Design the wheel for a small indoor robot car. The tyre is given: natural rubber, 60 mm outside and 8 mm wide, with a 49.8 mm bore and an inner groove 2.6 mm wide and 54.8 mm in diameter. It should sit stretched by about 1 mm.

The shaft is 5.4 mm round with flats 3.7 mm apart, narrowing at 0.6 degrees a side. Measured from the gearbox's mid-plane it runs from 10.8 mm to its end at 18.4 mm, which has a pilot hole for a 2 x 8 mm self-tapping screw with a 5 mm collar. Keep clear of the screw heads on the gearbox, which reach 11.5 mm at 22 mm from the axis, and of a battery box edge at 11.4 mm.

The motor can stall at 0.08 N m, and a hand pressing on the car puts 18 N on each wheel. Looks matter: it is a race car. Yearly need: 20,000.

The tyre sets the rim: 51 mm across, with a ridge of 56 mm and 2.6 mm width that fills the groove. Both stretch the rubber by 1.2 mm, so it stays on without glue. I mould the wheel in black ABS and part it in the mid-plane, where the ridge and tyre hide the line.

Five spokes, 5 mm wide and 4 mm deep, lie in the outer half of the width. A slot down each one gives the light, racing look.

The hub's socket follows the shaft's taper with 0.04 mm of play and, past the 0.4 mm chamfer at its mouth, grips 6 mm of its length. Stall torque then presses the flats with about 5 MPa at their edges. To get that length, a boss of 8.6 mm reaches 0.8 mm inboard of the rim. A 2.4 mm floor stops on the shaft's end and takes the screw.

The rim's inner edge lies at 12.8 mm, which clears the screw heads by 1.3 mm and the battery box by 1.4 mm.

The part in CadQuery (millimetres):

```python
"""Wheel: z points away from the gearbox, and the origin is in the wheel's mid-plane, 16.8 mm (WHEEL_Z) from the gearbox's. Only shaft_section takes z from the gearbox's mid-plane."""

import math
import cadquery as cq

SIDES = (-1, 1)
DRAFT = 1  # degrees, on moulded walls
FINE_DRAFT = 0.6
SHAFT_D = 5.4
SHAFT_FLATS = 3.7
SHAFT_END = 18.4
JOURNAL_END = 10.8
TYRE_W = 8
RIM_OUT, RIM_IN, RIDGE_D, RIDGE_W = 51, 47.6, 56, 2.6
HUB_D, HUB_FLOOR, HUB_BOSS, HUB_BOSS_H, HUB_HOLE, HUB_HOLE_R = 19, 2.4, 8.6, 4.8, 3, 6.3
SPOKES, SPOKE_W, SPOKE_SLOT, SLOT_FROM, SLOT_TO, SPOKE_BLEND = 5, 5, 2.2, 11.6, 22.8, 1
WHEEL_Z = SHAFT_END + HUB_FLOOR - TYRE_W / 2
WHEEL_SCREW = 2


def lean(height, degrees=DRAFT):
    return height * math.tan(math.radians(degrees))


def polar(r, angle):
    return (r * math.cos(angle), r * math.sin(angle))


def flatted(d, flats, z=0):
    """A circle with two flats that face +y and -y."""
    r, y = d / 2, flats / 2
    x = math.sqrt(r**2 - y**2)
    return (
        cq.Workplane("XY", origin=(0, 0, z))
        .moveTo(-x, -y)
        .lineTo(x, -y)
        .threePointArc((r, 0), (x, y))
        .lineTo(-x, y)
        .threePointArc((-r, 0), (-x, -y))
        .close()
    )


def shaft_section(z, more=0.0):
    """The flatted shaft of a TT gearmotor, 5.4 x 3.7, with its draft."""
    less = 2 * lean(z - JOURNAL_END, FINE_DRAFT) - more
    return flatted(SHAFT_D - less, SHAFT_FLATS - less, z)


def wheel_openings():
    """One window between two spokes and the slot in the spoke along +x."""
    half = TYRE_W / 2
    r_out = RIM_IN / 2 - 0.1 + lean(half)
    r_in = HUB_D / 2 - lean(half)
    spoke = SPOKE_W / 2 - lean(half)
    pitch = 2 * math.pi / SPOKES
    a_out, a_in = math.asin(spoke / r_out), math.asin(spoke / r_in)
    window = (
        cq.Sketch()
        .segment(polar(r_in, a_in), polar(r_out, a_out))
        .arc(polar(r_out, a_out), polar(r_out, pitch / 2), polar(r_out, pitch - a_out))
        .segment(polar(r_out, pitch - a_out), polar(r_in, pitch - a_in))
        .arc(polar(r_in, pitch - a_in), polar(r_in, pitch / 2), polar(r_in, a_in))
        .assemble()
        .reset()
        .vertices()
        .fillet(SPOKE_BLEND)
        .reset()
    )
    slot = (
        cq.Sketch()
        .push([((SLOT_FROM + SLOT_TO) / 2, 0)])
        .rect(SLOT_TO - SLOT_FROM, SPOKE_SLOT)
        .reset()
        .vertices()
        .fillet(0.9)
        .reset()
    )
    return window, slot


half, ridge = TYRE_W / 2, RIDGE_W / 2
outer = [(RIM_OUT / 2 - lean(half - ridge), half), (RIM_OUT / 2, ridge), (RIDGE_D / 2 - 0.4, ridge), (RIDGE_D / 2, ridge - 0.4)]
wheel = (
    cq.Workplane("XZ")
    .polyline([(0, 0), (0, half), *outer, *[(r, -z) for r, z in outer[::-1]], (RIM_IN / 2 + lean(half), -half), (RIM_IN / 2, 0)])
    .close()
    .revolve(360, (0, 0, 0), (0, 1, 0))
)

for sketch in wheel_openings():
    opening = cq.Workplane("XY", origin=(0, 0, half)).placeSketch(sketch).extrude(-half, taper=DRAFT)
    for i in range(SPOKES):
        wheel = wheel.cut(opening.rotate((0, 0, 0), (0, 0, 1), 90 + i * 360 / SPOKES))
rims = wheel.faces(">Z").val().innerWires()
wheel = wheel.newObject([edge for rim in rims for edge in rim.Edges()]).fillet(0.3)

wheel = wheel.union(cq.Workplane("XY").circle(HUB_BOSS / 2).extrude(-HUB_BOSS_H, taper=DRAFT))
socket = [shaft_section(z, 0.04).translate((0, 0, -WHEEL_Z)).val() for z in (WHEEL_Z - HUB_BOSS_H, SHAFT_END)]
wheel = wheel.cut(cq.Workplane(obj=cq.Solid.makeLoft(socket)))
wheel = wheel.newObject(wheel.faces("<Z").val().innerWires()[0].Edges()).chamfer(0.4)

wheel = (
    wheel.cut(cq.Workplane("XY").circle((WHEEL_SCREW + 0.2) / 2).extrude(half))
    .cut(
        cq.Workplane("XY", origin=(0, 0, half))
        .pushPoints([(side * HUB_HOLE_R, 0) for side in SIDES])
        .circle(HUB_HOLE / 2)
        .extrude(-half, taper=FINE_DRAFT)
    )
    .cut(cq.Workplane("XY").pushPoints([(0, side * HUB_HOLE_R) for side in SIDES]).circle(HUB_HOLE / 2).extrude(half - HUB_FLOOR))
)

result = wheel
```
